An air rotary actuator's housing is split across its chamber. This half surrounds the short shaft and carries the fixed stopper. Datum: shaft axis and chamber middle, z outward, ports toward −y.

- Mating half: parting face z 1, recess 62 across with its floor at z −1.5; a rubber ring 1.7 wide, 1.8 high, mean radius 28.8, seals there.
- Four M5 screws pass at (±28.3, ±26), washers at z 15; M6 through-bolts at (±17, ±33); a 4 mm dowel enters 8 at (21.8, 27.1).
- Chamber: bore 53, end wall z 20.25, corners R1.2; a rubber lip squeezed 0.25 crosses the seam.
- Stopper: two pegs 6.96 across, 2.5 high, at (±6, −18), each over an O-ring of 1.2 cord and held by an M4 × 16 bolt with a 9 mm washer. At its other end a tenon 5.97 wide, at (6, −19), sits in a 6 mm slot in the mating half's end wall; it clocks the halves and takes that end's share of the blow. Blow: 1.8 kN in all.
- Shaft: O-ring 15 × 2 on a 15 land; two bearings 12 × 21 × 5 from z 25.5, then a snap ring.
- End face z 35: pilot 25 h9 × 3, six M6 on a 50 circle, one at +y.
- Two Rc 1/8 ports: x ±7, z 9, y −39.
- Air 1.0 MPa, proof 1.5. Yearly need: 20,000.

Two jobs shape this half: closing the chamber and holding the stopper. It is die cast in A380, which suits the volume and the many bosses, then turned, drilled and tapped.

A spigot of 61.97 mm centres it in the 62 mm recess. The groove in the spigot's end is 2.4 mm wide and 1.4 mm deep, so the ring is squeezed by 0.4 mm and has room to spread.

Each peg seat is 7 mm across and 3.45 mm deep. The peg fills 2.5 mm, and the 0.95 mm left squeezes the O-ring by 21%, which keeps air from the bolt hole. The pegs take this end's share of the blow, so the bolt holes can be a loose 4.5 mm.

The end face has six cored pockets. The two behind the ports are 7.5 mm deep against 9 mm for the others. A flat is then cut in each at z 27 for the bolt's washer, which leaves 3.3 mm of metal above the floor of the peg seat.

CAD program (CadQuery, mm):

```python
"""Body B."""

import cadquery as cq
from math import acos, atan2, cos, hypot, pi, radians, sin, sqrt, tan

HALF_LENGTH = 35
JOINT_OFFSET = 1  # the joint face lies this far toward the short end
BLOCK_LENGTH = 24
BARREL_D = 67
BAND_W = 42
END_D = 60
PAD_W = 45.5
PAD_Y = 39
LAND_LENGTH = 17
LAND_SINK = 0.5
NOTCH_FROM = 18
NOTCH_INNER = (5, 7)  # half widths at the floor and at the pad
NOTCH_OUTER = (6.5, 8.5)
BOSS_LENGTH = 15
SCREW_X, SCREW_Y = 28.3, 26
DRAFT = 1
CORNER_R = 1.2
ROOT_R = 1.5
EDGE_R = 0.6
FILLET_R = 0.8
EDGE_BREAK = 0.3
PILOT_D, PILOT_H = 24.98, 3  # 25 h9 pilot
MOUNT_X, MOUNT_Y, MOUNT_D = 17, 33, 6.5  # through holes for M6 screws
LUG_R = 7
LUG_FOOT_R = 3  # the two rear lugs have flat feet as far out as the pad
FACE_PCD, FACE_HOLES = 50, 6  # M6 threads in each end face
FACE_THREAD_DEPTH, FACE_DRILL_DEPTH = 9, 12
POCKET_INNER_R, POCKET_OUTER_R = 14.5, 27  # cored pockets between those threads
POCKET_DEPTH, POCKET_DRAFT, POCKET_BOSS_R, POCKET_RIB = 9, 3, 5.5, 3
BOLT_POCKET_DEPTH = 7.5  # the two pockets of body B that the stopper's bolts bear in
M6, M6_CORE = 6, 5
M5_CLEAR = 5.5
M4_CLEAR = 4.5
DRILL_POINT = 140
PORT_X, PORT_Z = 7, 9
PORT_D = 9.728
PORT_CORE = 8.4
PORT_MOUTH_D = 10.6
PORT_THREAD_DEPTH, PORT_DRILL_DEPTH = 10.5, 15.5  # drilled through into the chamber, one on each side of the stopper's seal
BORE_D = 53
CHAMBER_LENGTH = 40.5
CHAMBER_CORNER_R = 1.2  # the seals have the same round corners, which lead them into the bore
BORE_LEAD, BORE_LEAD_ANGLE = 0.5, 15  # polished, and shallower than the seals' squeeze, so that they fill it at the joint
REGISTER_D, SPIGOT_PLAY, REGISTER_LEAD = 62, 0.03, 0.4  # H7/g6, each turned with its bore: B's spigot centres A
REGISTER_H = 2.5  # spigot +0.02/0, recess 0/-0.02: the spigot's end seats first and closes the bore
JOINT_SEAL_R, JOINT_GROOVE_W, JOINT_GROOVE_DEPTH = 28.8, 2.4, 1.4
DOWEL_X = 21.8
DOWEL_Y = 27.1
GUIDE_D, GUIDE_MOUTH_D, GUIDE_DEPTH = 4.5, 5, 9  # loose on the dowel, since the tenon clocks the halves
WELL_X, WELL_Y, WELL_D, WELL_END = 29.7, 17.3, 4.7, 16.5  # cored wells in the thick corners
WELL_LOBE_X, WELL_LOBE_Y = 28.6, 19.3  # a shallower lobe of each reaches under the boss
SMALL_WELL_D, SMALL_WELL_DEPTH, WELL_DRAFT = 3.4, 11, 1.5  # four more; a drill opens one for the dowel
PAD_WELL_Y, PAD_WELL_END = 35.6, 4.5  # one between the ports
END_WELL_X, END_WELL_D, END_WELL_DEPTH = 10.2, 3, 6.5  # and one from the block's end on each side of the notch
SHAFT_HOLE_D, GLAND_D, GLAND_FROM, GLAND_W = 15.5, 18.55, 21.5, 2.65  # an O-ring 15 x 2, squeezed 11%
BEARING_W = 5
BEARINGS_A_HALF = 2  # side by side and from one lot: they carry the air's push on hub and vane as well as the load on the shaft
BEARING_SEAT_D, BEARING_FROM = 20.99, 25.5  # 21 M7, pressed from outside onto a floor that holds +-0.02 from the joint
RELIEF_D, RELIEF_DEPTH = 18.5, 0.3
SNAP_GROOVE_D = 21.8
SNAP_GROOVE_W = 1.1
SNAP_T = 1
SNAP_PLAY = 0.03
EYE_X, EYE_Y = 6, 18
PEG_H = 2.5
PEG_SEAT_D = 7
PEG_RING_ROOM = 0.95
BOLT_SEAT_Z = 27
BOLT_SEAT_D = 9.5


def corners(x, y):
    return [(x, y), (-x, y), (-x, -y), (x, -y)]


WALL_Z = CHAMBER_LENGTH / 2
JOINT_B = JOINT_OFFSET
SCREWS, MOUNTS = corners(SCREW_X, SCREW_Y), corners(MOUNT_X, MOUNT_Y)
FACE_THREADS = [(FACE_PCD / 2 * sin(2 * pi * k / FACE_HOLES), FACE_PCD / 2 * cos(2 * pi * k / FACE_HOLES)) for k in range(FACE_HOLES)]
SEAT_B = JOINT_B - REGISTER_H
EYES = [(-EYE_X, -EYE_Y), (EYE_X, -EYE_Y)]
BOSS_R = BARREL_D / 2 - SCREW_X
BEARING_TO = BEARING_FROM + BEARINGS_A_HALF * BEARING_W
SNAP_GROOVE_TO = BEARING_TO + SNAP_T + SNAP_PLAY
PEG_SEAT_DEPTH = PEG_H + PEG_RING_ROOM


def slope(angle):
    return tan(radians(angle))


def turned(points):
    """A solid of revolution about Z from its (radius, z) outline."""
    return cq.Workplane("XZ").polyline(points).close().revolve(360, (0, 0, 0), (0, 1, 0))


def drilled(steps, mouth, point=DRILL_POINT, sink=90):
    """A hole along +Z from z = 0: (diameter, depth) steps, a countersink of diameter mouth, and the drill's point."""
    outline, z = [(0, 0), (mouth / 2, 0)], (mouth - steps[0][0]) / 2 / slope(sink / 2)
    for d, depth in steps:
        outline += [(d / 2, z), (d / 2, depth)]
        z = depth
    return turned([*outline, (0, z + steps[-1][0] / 2 / slope(point / 2))])


def near(places, reach=0.1):
    """Picks the corners of a sketch at the given places, in all four quadrants."""
    return lambda v: any(abs(abs(v.X) - x) < reach and abs(abs(v.Y) - y) < reach for x, y in places)


def at_height(places, z):
    return [(x, y, z) for x, y in places]


def copies(tool, places):
    """The tool at each of the given places."""
    return cq.Workplane().pushPoints(places).eachpoint(lambda loc: tool.val().moved(loc))


def cylinders(places, d, z, height):
    return cq.Workplane(origin=(0, 0, z)).pushPoints(places).circle(d / 2).extrude(height)


def on_circle(r, x):
    return sqrt(r * r - x * x)


def bearing_point(start, end, turn, distance):
    """The point at a distance from start, in the direction of end turned by an angle in radians."""
    angle = atan2(end.y - start.y, end.x - start.x) + turn
    return start + cq.Vector(cos(angle), sin(angle), 0) * distance


def block_outline():
    """The middle block at the joint face: barrel, top and bottom flats, four lugs, and the port pad across the front two."""
    r, lug, corner = BARREL_D / 2, cq.Vector(MOUNT_X, -MOUNT_Y, 0), cq.Vector(PAD_W / 2, -PAD_Y - LAND_SINK, 0)
    flank = bearing_point(lug, corner, acos(LUG_R / (corner - lug).Length), LUG_R)
    side = [(MOUNT_X, -BAND_W / 2), (lug.x, lug.y), (flank.x, flank.y), (corner.x, corner.y)]
    pad = [*((-x, y) for x, y in side), *side[::-1]]
    return (
        cq.Sketch()
        .circle(r)
        .rect(BARREL_D, BAND_W)
        .clean()
        .push(MOUNTS)
        .circle(LUG_R)
        .reset()
        .clean()
        .polygon([*pad, pad[0]])
        .clean()
        .push([(0, -LAND_SINK / 2)])
        .rect(2 * BARREL_D, 2 * PAD_Y + LAND_SINK, mode="i")
        .reset()
        .clean()
        .vertices()
        .filter(near([(r, BAND_W / 2), (corner.x, -corner.y)]))
        .fillet(CORNER_R)
        .reset()
        .vertices()
        .filter(lambda v: abs(v.Y - PAD_Y) < 0.01)
        .fillet(LUG_FOOT_R)
        .reset()
        .vertices()
        .filter(lambda v: abs(hypot(v.X, v.Y) - r) < 0.01 and abs(v.Y) > 1)
        .fillet(CORNER_R)
        .reset()
    )


def corner_boss():
    """One round corner boss, with the cove between it and the lug."""
    screw, lug = cq.Vector(SCREW_X, SCREW_Y, 0), cq.Vector(MOUNT_X, MOUNT_Y, 0)
    a, b, span = BOSS_R + CORNER_R, LUG_R - 0.1 + CORNER_R, (lug - screw).Length
    cove = bearing_point(screw, lug, -acos((a * a + span ** 2 - b * b) / (2 * a * span)), a)
    start, end = (bearing_point(cove, centre, 0, CORNER_R) for centre in (screw, lug))
    inner = end + (lug - end) * 0.25
    return (
        cq.Workplane(origin=(0, 0, JOINT_B))
        .moveTo(BARREL_D / 2, BAND_W / 2 - 4)
        .lineTo(BARREL_D / 2, SCREW_Y)
        .tangentArcPoint((start.x, start.y), relative=False)
        .tangentArcPoint((end.x, end.y), relative=False)
        .lineTo(inner.x, inner.y)
        .lineTo(MOUNT_X + 1, SCREW_Y - 2)
        .lineTo(PAD_W / 2, BAND_W / 2 - 1)
        .close()
        .extrude(BOSS_LENGTH - JOINT_B, taper=DRAFT)
        .faces(">Z")
        .edges("not %LINE")
        .fillet(EDGE_R)
    )


def pad_notch():
    """The tapered notch in the end of the pad, down to the barrel."""
    sections = []
    for z, (floor, top) in ((NOTCH_FROM, NOTCH_INNER), (BLOCK_LENGTH + 1, NOTCH_OUTER)):
        r = BARREL_D / 2 - z * slope(DRAFT)
        y = on_circle(r, floor)
        out = top + (top - floor) / (PAD_Y - y)
        sections.append(
            cq.Workplane(origin=(0, 0, z))
            .moveTo(-floor, -y)
            .lineTo(-out, -PAD_Y - 1)
            .lineTo(out, -PAD_Y - 1)
            .lineTo(floor, -y)
            .threePointArc((0, -r), (-floor, -y))
            .close()
            .val()
        )
    return (
        cq.Workplane(obj=cq.Solid.makeLoft(sections, True))
        .edges()
        .filter(lambda e: e.Center().y > -PAD_Y and e.Center().z < BLOCK_LENGTH)
        .fillet(FILLET_R)
    )


def end_pocket(depth):
    """One of the six cored pockets in the end face, about +X."""
    pitch = 360 / FACE_HOLES
    apex, reach = POCKET_RIB / 2 / sin(radians(pitch / 2)), END_D * slope(pitch / 2)
    outline = (
        cq.Sketch()
        .circle(POCKET_OUTER_R)
        .circle(POCKET_INNER_R, mode="s")
        .polygon([(apex, 0), (apex + END_D, -reach), (apex + END_D, reach), (apex, 0)], mode="i")
        .parray(FACE_PCD / 2, pitch / 2, 360, FACE_HOLES)
        .circle(POCKET_BOSS_R, mode="s")
        .reset()
        .clean()
        .vertices()
        .filter(lambda v: abs(v.Y) > 1)
        .fillet(ROOT_R)
        .reset()
    )
    return (
        cq.Workplane()
        .placeSketch(outline)
        .extrude(depth + 1, taper=POCKET_DRAFT)
        .faces(">Z")
        .edges()
        .fillet(FILLET_R)
        .rotate((0, 0, 0), (1, 0, 0), 180)
        .translate((0, 0, HALF_LENGTH + 1))
    )


def end_pockets(front_depth):
    """All six; the two behind the port pad have the given depth."""
    rear, front = end_pocket(POCKET_DEPTH), end_pocket(front_depth)
    angles = [k * 360 / FACE_HOLES for k in range(FACE_HOLES)]
    return [(front if angle > 180 else rear).rotate((0, 0, 0), (0, 0, 1), angle) for angle in angles]


def corner_wells():
    """The wells that the die sinks from the joint face into the thick places outside the register."""
    shallow = JOINT_B + SMALL_WELL_DEPTH
    return [
        cq.Workplane(origin=(0, 0, JOINT_B)).pushPoints(places).circle(d / 2).extrude(end - JOINT_B, taper=WELL_DRAFT)
        for places, d, end in (
            (corners(WELL_X, WELL_Y), WELL_D, WELL_END),
            (corners(WELL_LOBE_X, WELL_LOBE_Y), WELL_D, shallow),
            (corners(DOWEL_X, DOWEL_Y), SMALL_WELL_D, shallow),
            ([(0, -PAD_WELL_Y)], SMALL_WELL_D, PAD_WELL_END),
        )
    ]


def block():
    """What the die gives outside the round end: block, bosses with their blends, port land, notch and the wells beside it."""
    base = cq.Workplane(origin=(0, 0, JOINT_B)).placeSketch(block_outline()).extrude(BLOCK_LENGTH - JOINT_B, taper=DRAFT)
    boss = corner_boss()
    blend = (
        base.union(cylinders([(0, 0)], 2 * BARREL_D, JOINT_B, BOSS_LENGTH - JOINT_B))
        .edges()
        .filter(lambda e: abs(e.Center().z - BOSS_LENGTH) < 0.01 and e.Length() < BARREL_D)
        .fillet(EDGE_R)
        .intersect(boss.faces(">Z").wires().toPending().extrude(1, combine=False))
    )
    well = (
        cq.Workplane()
        .circle(END_WELL_D / 2)
        .extrude(END_WELL_DEPTH, taper=POCKET_DRAFT)
        .faces(">Z")
        .edges()
        .fillet(FILLET_R)
        .rotate((0, 0, 0), (1, 0, 0), 180)
    )
    land = cq.Workplane(origin=(0, -PAD_Y - 1, JOINT_B)).box(PAD_W + 2, 2, LAND_LENGTH - JOINT_B, centered=(True, True, False))
    part = base.faces(">Z").edges().fillet(EDGE_R)
    for corner in (boss, blend):
        part = part.union(corner.mirror("YZ", union=True).mirror("XZ", union=True))
    return (
        part.cut(pad_notch())
        .cut(copies(well, [(x, -MOUNT_Y, BLOCK_LENGTH) for x in (-END_WELL_X, END_WELL_X)]))
        .cut(land)
    )


def round_end():
    """The round end and its pilot."""
    r, top = END_D / 2, HALF_LENGTH
    rim = r - (top - BLOCK_LENGTH) * slope(DRAFT)
    outline = (
        cq.Sketch()
        .polygon([(0, BLOCK_LENGTH - 1), (r + 1, BLOCK_LENGTH - 1), (r + 1, BLOCK_LENGTH), (r, BLOCK_LENGTH), (rim, top),
                  (PILOT_D / 2, top), (PILOT_D / 2, top + PILOT_H), (0, top + PILOT_H), (0, BLOCK_LENGTH - 1)])
        .vertices()
        .filter(near([(r, BLOCK_LENGTH)]))
        .fillet(FILLET_R)
        .reset()
        .vertices()
        .filter(near([(rim, top), (PILOT_D / 2, top + PILOT_H)]))
        .chamfer(EDGE_BREAK)
        .reset()
    )
    return cq.Workplane("XZ").placeSketch(outline).revolve(360, (0, 0, 0), (0, 1, 0))


def chamber_outline(seat):
    """(radius, z) from the face that the halves seat on: lead-in, bore, end wall and the mouth of the shaft hole."""
    bore, hole = BORE_D / 2, SHAFT_HOLE_D / 2
    return [(bore + BORE_LEAD * slope(BORE_LEAD_ANGLE), seat), (bore, seat + BORE_LEAD), (bore, WALL_Z), (hole + EDGE_BREAK, WALL_Z), (hole, WALL_Z + EDGE_BREAK)]


def bearing_outline():
    """(radius, z) of the relief and the bearing seat, out to the top of the pilot."""
    seat, relief, top = BEARING_SEAT_D / 2, BEARING_FROM - RELIEF_DEPTH, HALF_LENGTH + PILOT_H
    return [(SHAFT_HOLE_D / 2, relief), (RELIEF_D / 2, relief), (RELIEF_D / 2, BEARING_FROM), (seat, BEARING_FROM),
            (seat, top - EDGE_R), (seat + EDGE_R * slope(30), top)]


def spigot_outline():
    r = (REGISTER_D - SPIGOT_PLAY) / 2
    return [(r - REGISTER_LEAD, SEAT_B), (r, SEAT_B + REGISTER_LEAD), (r, JOINT_B)]


def room(seat):
    """Chamber, shaft hole, gland, bearing seat and snap ring groove."""
    outline = (
        cq.Sketch()
        .polygon([(0, seat), *chamber_outline(seat), *bearing_outline(), (0, HALF_LENGTH + PILOT_H), (0, seat)])
        .vertices()
        .filter(near([(BORE_D / 2, WALL_Z)]))
        .fillet(CHAMBER_CORNER_R)
        .reset()
    )
    return (
        cq.Workplane("XZ")
        .placeSketch(outline)
        .revolve(360, (0, 0, 0), (0, 1, 0))
        .union(cylinders([(0, 0)], GLAND_D, GLAND_FROM, GLAND_W))
        .union(cylinders([(0, 0)], SNAP_GROOVE_D, SNAP_GROOVE_TO - SNAP_GROOVE_W, SNAP_GROOVE_W))
    )


def half():
    """All that the two halves share."""
    register = turned([(0, SEAT_B), *spigot_outline(), (0, JOINT_B)])
    face_thread = drilled([(M6, FACE_THREAD_DEPTH), (M6_CORE, FACE_DRILL_DEPTH)], M6 + 2 * EDGE_BREAK).rotate((0, 0, 0), (1, 0, 0), 180)
    port = drilled([(PORT_D, PORT_THREAD_DEPTH), (PORT_CORE, PORT_DRILL_DEPTH)], PORT_MOUTH_D).rotate((0, 0, 0), (1, 0, 0), -90)
    body = block().union(round_end()).union(register)
    for hollow in (room(SEAT_B), *corner_wells(), *end_pockets(BOLT_POCKET_DEPTH)):
        body = body.cut(hollow)
    return (
        body.cut(cylinders(MOUNTS, MOUNT_D, JOINT_B, BLOCK_LENGTH - JOINT_B))
        .cut(copies(face_thread, at_height(FACE_THREADS, HALF_LENGTH)))
        .cut(copies(port, [(x, -PAD_Y, PORT_Z) for x in (-PORT_X, PORT_X)]))
    )


def make_body_b():
    """The short-shaft half: the spigot with the joint seal's groove, clearance for the body screws, and the seats of the stopper's pegs and bolts."""
    groove = (
        cq.Workplane(origin=(0, 0, SEAT_B))
        .circle(JOINT_SEAL_R + JOINT_GROOVE_W / 2)
        .circle(JOINT_SEAL_R - JOINT_GROOVE_W / 2)
        .extrude(JOINT_GROOVE_DEPTH)
    )
    guide = drilled([(GUIDE_D, GUIDE_DEPTH)], GUIDE_MOUTH_D, sink=60)
    peg_seat = drilled([(PEG_SEAT_D, PEG_SEAT_DEPTH)], PEG_SEAT_D + 2 * EDGE_BREAK, 180)
    return (
        half()
        .cut(groove)
        .cut(cylinders(SCREWS, M5_CLEAR, 0, BOSS_LENGTH))
        .cut(guide.translate((DOWEL_X, DOWEL_Y, JOINT_B)))
        .cut(copies(peg_seat, at_height(EYES, WALL_Z)))
        .cut(cylinders(EYES, BOLT_SEAT_D, BOLT_SEAT_Z, HALF_LENGTH - BOLT_SEAT_Z))
        .cut(cylinders(EYES, M4_CLEAR, WALL_Z, BOLT_SEAT_Z - WALL_Z))
    )


result = make_body_b()
```
